Design the body of a busbar current transformer: it encloses the coil, insulates it for a 3 kV test and hangs the unit on the bar. Datum is the middle of the bar opening: X across, Y up, Z along the bar.

- Bars: 120 wide, stack 10 to 30 high, seated at Y -18; 7 mm free each side.
- Wrapped coil: short limbs X ±72.5 to ±91, Z ±16.3; long limbs Y ±28.3 to ±56.7, Z ±21.3.
- Four M8 clamp inserts, 14 dia x 13, upright at X ±26, Z ±50, tops at Y 32.5. Each is pushed up with 4,300 N.
- Two terminal inserts, 10 dia x 18, at X ±18, Y -61, faces at Z 39.5, to stand proud. Behind each is a solder cup, 4 dia x 4, from which a sleeved lead, 2.5 dia, runs back to Z 0 and up to the coil.
- Four coil spacers, 9 dia, at X ±78.1, Y ±38.8, ending at Z -35.
- Nameplate 69 x 22, centred at Y -40.5 on the front.

Stay within 195 wide, 160 high, 160 long. We need 5,000 a year.

The body must insulate and carry load at once, so it is silica-filled epoxy, pressure gelled round the coil and inserts in a heated mould.

The opening is 137 x 36 mm, which leaves 8.5 mm beside the bars, above its 3 mm corner radii. At 190 mm wide, the body keeps 3.8 mm of resin over the short limbs. Its 70 mm depth gives each side 1,225 mm² of resin: 17,200 N over both is 7 MPa, before bending. The upper corners of the opening are stressed far more and need a load test.

The clamp inserts lie beyond the coil, so a ledge 37 mm long carries them at each end. It is about 25 mm thick at the root and coved above. Two screws at 15 mm bend it to about 10 MPa.

The mould parts at mid-depth. The outer walls have 1° of draft, but the bar's seat has none. Scallops round the inserts open toward the ledge's tip so that the mould draws off. A 3 mm pad leaves the terminal faces 1.5 mm proud, and a raised frame surrounds the nameplate.

The part in build123d (millimetres):

```python
"""Body."""

from math import cos, radians, tan
from build123d import *

BODY_W, BODY_H, BODY_R, BODY_EDGE = 190, 139, 21, 4
BODY_D = 70  # the resin before and behind the coil carries the clamp load
DRAFT = 1  # each way from the parting at half depth
WINDOW_W, WINDOW_H, WINDOW_R = 137, 36, 3  # clamps one to three busbars 120 x 10; 4000 A needs a pack of two or three
WINDOW_UP = 72.5  # above the underside
MOUTH_R = 2.5
FACE = BODY_D / 2  # the rear face mirrors the front, without frame and pad
SLOPE = tan(radians(DRAFT))
LEDGE_ROOT_W, LEDGE_TIP_W, LEDGE_OUT = 128, 124, 37
LEDGE_EDGE, LEDGE_CORNER, LEDGE_BLEND = 1.5, 3, 1.5
LEDGE_ROOT_Y, LEDGE_TIP_Y, LEDGE_STEP, COVE_R = 43.5, 31.5, 3, 60
SCALLOP_D, SCALLOP_Y = 15, 32.5
FRAME_W, FRAME_H, FRAME_R, FRAME_RIM, FRAME_OUT, FRAME_Y, FRAME_EDGE = 74.5, 30, 1.2, 2, 1.2, -40.5, 0.5
PLATE_R = 0.5
PAD_W, PAD_H, PAD_OUT, PAD_EDGE = 52, 14.5, 3, 1
COVER_HOLE_D, COVER_SINK_D = 2, 4.5
COVER_HOLE_DEPTH = 5
CLAMP_SPAN, CLAMP_OUT = 52, 15
NUT_D, NUT_L, NUT_NECK = 14, 13, 10.8  # clamp insert, bare at both ends
NUT_GROOVES = [(0, 3.5), (6, 9), (11, NUT_L)]  # necks and anchor groove: from and to below the face
INSERT_CHAMFER = 0.3
TERMINAL_SPAN = 36
TERMINAL_Y = -61
POST_D, POST_L, POST_NECK, POST_GROOVES = 10, 18, 8.4, [(10, 13)]  # terminal insert
POST_PROUD = 1.5  # this much of it sits in the mould's terminal plate
CUP_D = 4
CUP_L = 4
CORE_W, CORE_H, CORE_R = 154.5, 76, 8  # the core's eye
CORE_BUILD = 9
CORE_D = 22
FOAM_FITTED = 0.7
CASE_T, CASE_FLOOR, CASE_PLAY, CASE_R, CASE_DRAFT = 1.2, 1.6, 0.5, 2, 0.75
PEG_D = 4
PEG_L = 9
CASE_OFF, CASE_H = CASE_PLAY + CASE_T, CORE_D / 2 + FOAM_FITTED + CASE_FLOOR
LEAD_R = 4
LAYER_T = 2  # one layer round the short limbs, with 0.5 for the wire's bow
BANK_T, BANK_L, BANK_R = 7, 132, 3.5  # four layers and their tapes on each long limb, with 1 for the bow
WRAP_T = 1
SLEEVE_D = 2.5
SPACER_D, SOCKET_DEPTH = 9, 5
SPACER_H = FACE - CASE_H - PEG_L + SOCKET_DEPTH
CLAMP_AXES = [(x * CLAMP_SPAN / 2, z * (FACE + CLAMP_OUT)) for z in (1, -1) for x in (-1, 1)]
NUT_PLACES = [Location((x, SCALLOP_Y, z), (-90, 0, 0)) for x, z in CLAMP_AXES]
POST_Z = FACE + PAD_OUT + POST_PROUD
POST_PLACES = [Pos(x * TERMINAL_SPAN / 2, TERMINAL_Y, POST_Z) for x in (-1, 1)]
PEG_IN = CORE_R - (CORE_R + CORE_BUILD / 2) * cos(radians(45))  # the pegs stand in the middle of the core's bends
PEGS = [(x * (CORE_W / 2 - PEG_IN), y * (CORE_H / 2 - PEG_IN)) for y in (1, -1) for x in (-1, 1)]
SPACER_PLACES = [Pos(x, y, -FACE) for x, y in PEGS]
SIDES = [Rot(0, 0, 0), Rot(0, 180, 0)]


def ring(inner, outer):
    """A flat ring that follows the core, its edges measured out from the core's eye."""
    with BuildSketch() as sketch:
        RectangleRounded(CORE_W + 2 * outer, CORE_H + 2 * outer, CORE_R + outer)
        RectangleRounded(CORE_W + 2 * inner, CORE_H + 2 * inner, CORE_R + inner, mode=Mode.SUBTRACT)
    return sketch.sketch


def pegs():
    """The four pegs of one half of the case."""
    with BuildPart() as part:
        with BuildSketch(Plane.XY.offset(CASE_H)):
            with Locations(*PEGS):
                Circle(PEG_D / 2)
        extrude(amount=PEG_L, taper=CASE_DRAFT)
    return part.part


def coil(layer=0, bank=0, wrap=0):
    """The cased core and what lies on it: a layer all round, a bank on each long limb, a wrap over both."""
    with BuildPart() as part:
        off = CASE_OFF + layer + wrap
        extrude(ring(-off, CORE_BUILD + off), CASE_H + layer + wrap, both=True)
        fillet(part.edges().filter_by(Plane.XY), CASE_R + layer + wrap)
        if bank:
            over = bank + wrap
            with BuildSketch(Plane.YZ):
                with GridLocations(CORE_H + CORE_BUILD, 0, 2, 1):
                    RectangleRounded(CORE_BUILD + 2 * (CASE_OFF + over), 2 * (CASE_H + over), CASE_R + over)
            banks = extrude(amount=BANK_L / 2 + wrap, both=True, mode=Mode.PRIVATE)
            add([one.fillet(BANK_R + wrap, one.edges().filter_by(Plane.YZ)) for one in banks.solids()])
        with Locations(*SIDES):
            add(pegs())
    return part.part


def lead(diameter, into_cup=0):
    """The run of a winding end from the coil to its solder cup, about the terminal's face."""
    rise = -CORE_H / 2 - CORE_BUILD - CASE_OFF - BANK_T - TERMINAL_Y
    end, corner = into_cup - POST_L - CUP_L, -POST_Z
    with BuildPart() as part:
        with BuildLine(Plane.YZ):
            FilletPolyline((0, end), (0, corner), (rise, corner), radius=LEAD_R)
        with BuildSketch(Plane.XY.offset(end)):
            Circle(diameter / 2)
        sweep()
    return part.part


def grooved(diameter, length, neck, grooves):
    """The outside of an insert, from its face down."""
    # The knurl on its collars is drawn plain
    with BuildPart() as part:
        with BuildSketch(Plane.XZ):
            Rectangle(diameter / 2, length, align=(Align.MIN, Align.MAX))
            for start, end in grooves:
                with Locations((diameter / 2, -start)):
                    Rectangle((diameter - neck) / 2, end - start, align=Align.MAX, mode=Mode.SUBTRACT)
        revolve(axis=Axis.Z)
    return part.part


def post_blank():
    """A terminal insert before it is drilled."""
    with BuildPart() as part:
        add(grooved(POST_D, POST_L, POST_NECK, POST_GROOVES))
        chamfer(part.edges().sort_by(Axis.Z)[-1], INSERT_CHAMFER)
        with BuildSketch(Plane.XY.offset(-POST_L)):
            Circle(CUP_D / 2)
        extrude(amount=-CUP_L)
    return part.part


def window():
    """The front half of the opening. Its floor is the bar's seat and has no draft."""
    with BuildPart() as part:
        Box(WINDOW_W, WINDOW_H, FACE + LEDGE_OUT, align=(Align.CENTER, Align.CENTER, Align.MIN))
        draft([*part.faces().filter_by(Axis.X), part.faces().sort_by(Axis.Y)[-1]], Plane.XY, -DRAFT)
        fillet(part.edges() - part.edges().filter_by(Plane.XY), WINDOW_R)
    return part.part


def ledge():
    """The front ledge, its top coved into the face, before the window cuts its underside."""
    tip = FACE + LEDGE_OUT
    cove = (LEDGE_TIP_Y, tip), (LEDGE_ROOT_Y, FACE + LEDGE_STEP)
    with BuildPart() as part:
        with BuildSketch(Plane.YZ) as profile:
            with BuildLine():
                Polyline(cove[1], (LEDGE_ROOT_Y + LEDGE_STEP * SLOPE, FACE), (0, FACE), (0, tip), cove[0])
                RadiusArc(*cove, -COVE_R)
            make_face()
            fillet(profile.vertices().sort_by_distance(cove[1])[0], LEDGE_CORNER)
        extrude(amount=BODY_W / 2, both=True)
        with BuildSketch(Plane.XZ) as outline:
            Polygon((-LEDGE_ROOT_W / 2, FACE), (LEDGE_ROOT_W / 2, FACE), (LEDGE_TIP_W / 2, tip),
                    (-LEDGE_TIP_W / 2, tip), align=None)
            fillet(outline.vertices().group_by(Axis.Y)[-1], LEDGE_CORNER)
        extrude(amount=-BODY_H, mode=Mode.INTERSECT)
        fillet(part.edges().group_by(Axis.Z)[-1].sort_by(Axis.Y)[-1], LEDGE_EDGE)
    return part.part


def spacer_block():
    with BuildPart() as block:
        with BuildSketch():
            Circle(SPACER_D / 2)
        extrude(amount=SPACER_H)
        draft(block.faces().filter_by(GeomType.CYLINDER), Plane.XY, -DRAFT)
    return block.part


with BuildPart() as body:
    # Front half with its ledge and window, mirrored about the parting
    with BuildSketch():
        with Locations((0, BODY_H / 2 - WINDOW_UP)):
            RectangleRounded(BODY_W, BODY_H, BODY_R)
    extrude(amount=FACE)
    draft(body.faces() - body.faces().filter_by(Plane.XY), Plane.XY, DRAFT)
    fillet(body.edges().group_by(Axis.Z)[-1], BODY_EDGE)
    add(ledge())
    fillet(body.faces().filter_by(Plane.XY).sort_by(Axis.Z)[1].inner_wires()[0].edges(), LEDGE_BLEND)
    add(window(), mode=Mode.SUBTRACT)
    # One round runs about the window's mouth and on along the ledge's lower edge
    mouth = body.faces().filter_by(Plane.XY).sort_by(Axis.Z)[1].inner_wires()[0]
    fillet(mouth.edges().sort_by(Axis.Y)[0], MOUTH_R)
    # Scallops round the screws, open toward the tip so that the mould draws off
    with BuildSketch(Plane.XZ.offset(-SCALLOP_Y)):
        with Locations(*[(x, z + LEDGE_OUT / 2) for x, z in CLAMP_AXES[:2]]):
            SlotCenterToCenter(LEDGE_OUT, SCALLOP_D, rotation=90)
    extrude(amount=-LEDGE_ROOT_Y, mode=Mode.SUBTRACT)
    with Locations(*NUT_PLACES[:2]):
        Hole(NUT_NECK / 2, SCALLOP_Y)
    mirror(about=Plane.XY)
    # Nameplate frame
    with BuildSketch(Plane.XY.offset(FACE)):
        with Locations((0, FRAME_Y)):
            RectangleRounded(FRAME_W, FRAME_H, FRAME_R)
            RectangleRounded(FRAME_W - 2 * FRAME_RIM, FRAME_H - 2 * FRAME_RIM, PLATE_R, mode=Mode.SUBTRACT)
    extrude(amount=FRAME_OUT)
    fillet(body.edges(Select.LAST).group_by(Axis.Z)[-1], FRAME_EDGE)
    # Terminal pad, with a blind hole between the terminals
    with BuildSketch(Plane.XY.offset(FACE)):
        with Locations((0, TERMINAL_Y)):
            SlotOverall(PAD_W, PAD_H)
    extrude(amount=PAD_OUT, taper=DRAFT)
    fillet(body.edges(Select.LAST).group_by(Axis.Z)[-1], PAD_EDGE)
    with Locations((0, TERMINAL_Y, FACE + PAD_OUT)):
        CounterSinkHole(COVER_HOLE_D / 2, COVER_SINK_D / 2, COVER_HOLE_DEPTH, 90)
    # The room of all that is cast in
    add(coil(LAYER_T, BANK_T, WRAP_T), mode=Mode.SUBTRACT)
    for places, insert in ((SPACER_PLACES, spacer_block()), (NUT_PLACES, grooved(NUT_D, NUT_L, NUT_NECK, NUT_GROOVES)),
                           (POST_PLACES, post_blank()), (POST_PLACES, lead(SLEEVE_D))):
        with Locations(*places):
            add(insert, mode=Mode.SUBTRACT)

result = body.part
```
